A robot's tilting screen hangs in front of its column on this bracket, which also houses the tilt servo. Measured from the hinge axis, the column's spine lies 72.5 mm behind, with 4.5 mm holes at ±41 mm across and ±10 mm in height; the servo is 28 mm high and 29 mm wide, reaches 34 mm back and has two M3 threads on top, ±8 mm across and 26 mm behind the axis; two bushes of 23 mm outside carry the screen's shafts, with 10 mm of seat each and their flanges against faces 46 mm from the middle. The screen's own bracket swings past 19.5 mm ahead of the axis, the column's opening is 98 x 40 mm, and leads must get in and out; the screen weighs 0.8 kg, 30 mm ahead of the axis, the servo gives up to 2.5 N m, and 150 a year are needed.

Wrapping a servo, carrying two bearings and passing leads in one piece makes a hollow shape that would take several setups to mill. At 150 a year it is printed in PA12.

Two cheeks, 10 mm thick, give the bushes their full seat. A round nose of 18 mm radius with a 3 mm wall joins them, 1 mm clear of the servo and 1.5 mm clear of the swinging bracket. The body is 92 x 36 mm and passes the column's opening. Behind the servo it is open above and below for the harness, and a slot in the floor lets the screen's lead out.

The bush bores are reamed to 23.03 mm after printing, and the bushes are glued in. The column's screws go into M4 brass inserts in the cheeks. The screen's 0.8 N m and the servo's 2.5 N m, over 20 mm and two screws, make about 83 N each.

CAD program (build123d, mm):

```python
"""Neck. The origin is on the floor at the robot's middle: the hinge axis lies at y = 165, z = 752, with +y ahead and +z up."""

from collections import namedtuple
from build123d import *

UP, DOWN, FRONT, REAR, RIGHT, LEFT = (0, 0, 1), (0, 0, -1), (0, 1, 0), (0, -1, 0), (1, 0, 0), (-1, 0, 0)
ON = (Align.CENTER, Align.CENTER, Align.MIN)
PITCH = {3: 0.5, 4: 0.7, 5: 0.8, 6: 1, 8: 1.25}  # ISO metric coarse
CLEARANCE = {3: 3.4, 4: 4.5, 5: 5.5, 6: 6.6, 8: 9}  # ISO 273 medium
DUCT_X = 25
COLUMN_Y = 91
SPINE_T = 3
SPINE_REAR, SPINE_FRONT = COLUMN_Y - SPINE_T / 2, COLUMN_Y + SPINE_T / 2
HINGE_Y = 165
HINGE_Z = 752
NECK_X = 46
NECK_R = 18
NECK_CHEEK = 10
TILT_BUSH_D = 23
SERVO_R = 14


def facing(way, points):
    """Places whose z axis looks along way: a hole or a screw runs the other way."""
    return [Plane(point, z_dir=way).location for point in points]


def pair(x, y, z):
    return [(x, y, z), (-x, y, z)]


def sunk(places, depth):
    return [at * Pos(Z=-depth) for at in places]


def within(frames, places):
    return [frame * at for frame in frames for at in places]


Holes = namedtuple("Holes", "kind d places depth blind", defaults=[False])


def inserts(size, places, depth, drilled=False):
    """Pockets for brass heat-set inserts; a drilled one ends in the drill's point."""
    return Holes("insert", size + 1, places, depth, drilled)


def drill_size(holes):
    """Diameter of the drill, and the depth of its full diameter."""
    if holes.kind == "tapped":
        return holes.d - PITCH[holes.d], holes.depth + 3 * PITCH[holes.d] * holes.blind
    if holes.kind == "reamed":
        return round(holes.d - (0.2 if holes.d < 13 else 0.5), 1), holes.depth + holes.blind
    return CLEARANCE[holes.d] if holes.kind == "countersunk" else holes.d, holes.depth


def cut_holes(table):
    """Cuts plain, reamed, tapped and countersunk (ISO 10642) holes into the part being built."""
    for holes in table:
        drill, depth = drill_size(holes)
        r = drill / 2 if holes.kind == "countersunk" else holes.d / 2
        mouth = [(1.12 * holes.d, 0.3), (1.12 * holes.d, 0), (r, r - 1.12 * holes.d)] if holes.kind == "countersunk" else [(r, 0.3)]
        end = [(drill / 2, -holes.depth), (drill / 2, -depth), (0, -depth - 0.3 * drill)] if holes.blind else [(0, -holes.depth)]
        tool = turned(dict.fromkeys([(0, 0.3), *mouth, (r, -holes.depth), *end]))
        with Locations(*holes.places):
            add(tool, mode=Mode.SUBTRACT)


def turned(profile):
    """A body of revolution about z through (radius, z) points."""
    with BuildPart() as body:
        with BuildSketch(Plane.XZ):
            with BuildLine():
                Polyline(*profile, close=True)
            make_face()
        revolve(axis=Axis.Z)
    return body.part


NECK_SCREWS = facing(REAR, [p for z in (HINGE_Z - 10, HINGE_Z + 10) for p in pair(NECK_X - NECK_CHEEK / 2, SPINE_REAR, z)])
HINGE = Pos(0, HINGE_Y, HINGE_Z)
HINGE_ENDS = [Plane((0, 0, 0), FRONT, way).location for way in (RIGHT, LEFT)]
TILT_BUSHES_AT = within([HINGE], within(HINGE_ENDS, [Pos(Z=NECK_X)]))
SERVO_THREADS = facing(UP, pair(8, -26, SERVO_R))
SERVO_SCREWS = within([HINGE], sunk(SERVO_THREADS, SERVO_R - NECK_R))
NECK_HOLES = [Holes("reamed", TILT_BUSH_D + 0.03, TILT_BUSHES_AT, NECK_CHEEK), inserts(4, sunk(NECK_SCREWS, SPINE_T), 15), Holes("countersunk", 3, SERVO_SCREWS, NECK_R - SERVO_R)]

side, reach = Plane((0, HINGE_Y, HINGE_Z), FRONT, RIGHT), HINGE_Y - SPINE_FRONT
with BuildPart() as neck:
    with BuildSketch(side):
        Circle(NECK_R)
        Rectangle(reach, 2 * NECK_R, align=(Align.MAX, Align.CENTER))
    extrude(amount=NECK_X, both=True)
    with BuildSketch(side):  # room for the servo, open behind for the harness
        Circle(SERVO_R + 1)
        Rectangle(reach, 2 * SERVO_R + 2, align=(Align.MAX, Align.CENTER))
        with Locations((-reach, 0)):
            Rectangle(72, 3 * NECK_R)
    extrude(amount=NECK_X - NECK_CHEEK, both=True, mode=Mode.SUBTRACT)
    with Locations((0, HINGE_Y - 26, HINGE_Z + SERVO_R)):  # the servo's seat
        Box(28, 16, 2, align=ON)
    with BuildSketch(Plane((DUCT_X, HINGE_Y - 20, HINGE_Z), RIGHT, DOWN)):  # the screen's lead leaves here
        SlotOverall(20, 10, rotation=90)
    extrude(amount=NECK_R, mode=Mode.SUBTRACT)
    cut_holes(NECK_HOLES)

result = neck.part
```
